Inside a square mast tube, 56 mm bore, a gearmotor drives an upright lifting screw. This block joins motor, screw and tube. Datum: the motor's top face, on its axis.

- Motor: 21.9 mm pilot 2 high, four M4 threads 8 deep on a 35 mm circle at 45°. Its shaft drives the screw through a coupling 18 mm across, from 5 to 33 up. The coupling's upper set screw, at 26 up, is tightened from the +X side once motor, block and screw are together, before they go into the tube, which has no hole there.
- Screw: runs in a 608 bearing (8 × 22 × 7), whose top is 44 up. It pushes down with up to 450 N.
- One M6 screw from the +Y side, 20 up, holds block and tube to the cabinet.
- The lowered first stage comes to rest on the block's top, at most 60 up. The screw's nut hangs under the stage: a flange 28 mm across reaches 4 mm down, and the heads of its two screws 2.4 mm further.

Rain can run down inside. One per robot, 50 robots a year.

Motor, coupling and bearing must share one axis, so I bore all their seats in one block of milled 6061-T6. It is 55.6 mm square, 0.2 mm clear of the tube on each side, and 52 high.

From below, a 22 mm bore 34 deep centres the motor's pilot and leaves 2 mm round the coupling. From above, a seat of 21.99 mm grips the bearing. Between them a 3 mm web with a 19 mm hole holds the bearing up. It offers 97 mm² to the outer ring, so 450 N presses with under 5 MPa.

Four 4.5 mm holes take long M4 screws down into the motor. Their heads lie in a 44 mm recess, 9 deep, so the stage lands on the flat rim and never on a screw. The recess also takes the nut, whose screw heads stop 1.6 mm above the bearing. The nut's flange sets the depth: it comes down to 48 up, and its edge, 14 mm from the axis, just meets the edges of the motor screws' 4 mm heads. In a recess 8 deep their tops would be level with it, with no clearance. A depth of 9 leaves 1 mm over the heads and 6 mm of seat round the bearing, and M4 × 50 screws reach 7 mm into the motor's 8 mm threads.

A 5.5 mm side hole at 26 up lets a hex key reach the set screw. The M6 thread at 20 up has almost 17 mm of metal. A small hole near one edge drains the recess.

The 22 mm bore needs a drain of its own. The motor closes it from below, so rain that gets past the bearing or in at the side hole would otherwise stand round the motor's shaft, up to 23 mm above the datum. A 3 mm hole runs from the -Y side into the bore, 3.5 up, just above the pilot; it crosses the recess's drain and empties through it.

CAD program (build123d, mm):

```python
"""Mast drive block."""

import math
from build123d import *

BEARINGS = {"6201": (12, 32, 10), "6901": (12, 24, 6), "6204": (20, 47, 14), "608": (8, 22, 7)}
SEAT_GRIP = 0.01
MAST_W = (60, 48, 35, 18)
MAST_WALLS = (2, 2, 2, 1.5)
DRIVE_Z = 748
DRIVE_H = 52
MAST_SCREW_ZS = (376, 768)
DRIVE_CHAMBER, DRIVE_CHAMBER_D, DRIVE_NECK_D, DRIVE_SEAT, DRIVE_RECESS_D, DRIVE_PCD = 34, 22, 19, 37, 44, 35
SET_SCREW_ZS = (11, 26)
KEY_ACCESS_D = 5.5
DRIVE_DRAIN = (0, -23)
CHAMBER_DRAIN_D, CHAMBER_DRAIN_Z = 3, 3.5  # just above the motor's pilot, and out through the recess's drain
CLEAR = {3: 3.4, 4: 4.5, 5: 5.5, 6: 6.6, 8: 9}
LOW = (Align.CENTER, Align.CENTER, Align.MIN)
CUT = Mode.SUBTRACT
X = Vector(1, 0, 0)
Y = Vector(0, 1, 0)


def polar(radius, angle, about=(0, 0)):
    return (about[0] + radius * math.cos(math.radians(angle)), about[1] + radius * math.sin(math.radians(angle)))


def ring_of(radius, count, start=0, about=(0, 0)):
    return [polar(radius, start + 360 * k / count, about) for k in range(count)]


def round_boss(d, start, along, length, mode=Mode.ADD):
    with Locations(Plane(start, z_dir=along)):
        Cylinder(d / 2, length, align=LOW, mode=mode)


def hole(d, start, along, depth):
    round_boss(d, start, along, depth, CUT)


def holes(d, places, z0, z1):
    with Locations(*[(x, y, z0) for x, y in places]):
        Cylinder(d / 2, z1 - z0, align=LOW, mode=CUT)


def mast_bore(k):
    return MAST_W[k] - 2 * MAST_WALLS[k]


PLUG_W, DRIVE_SCREWS = mast_bore(0) - 0.4, ring_of(DRIVE_PCD / 2, 4, 45)
DRIVE_RECESS = DRIVE_SEAT + BEARINGS["608"][2] - 1  # the bearing stands 1 proud, so that the motor screws' heads lie clear of the nut

with BuildPart() as mount:
    Box(PLUG_W, PLUG_W, DRIVE_H, align=LOW)
    for d, z0, z1 in ((DRIVE_CHAMBER_D, 0, DRIVE_CHAMBER), (DRIVE_NECK_D, 0, DRIVE_H), (BEARINGS["608"][1] - SEAT_GRIP, DRIVE_SEAT, DRIVE_H), (DRIVE_RECESS_D, DRIVE_RECESS, DRIVE_H)):
        holes(d, [(0, 0)], z0, z1)
    holes(CLEAR[4], [*DRIVE_SCREWS, DRIVE_DRAIN], 0, DRIVE_H)
    hole(6, (0, 0, MAST_SCREW_ZS[1] - DRIVE_Z), Y, PLUG_W)
    hole(KEY_ACCESS_D, (0, 0, SET_SCREW_ZS[1]), X, PLUG_W)
    hole(CHAMBER_DRAIN_D, (0, 0, CHAMBER_DRAIN_Z), -Y, PLUG_W)

result = mount.part
```
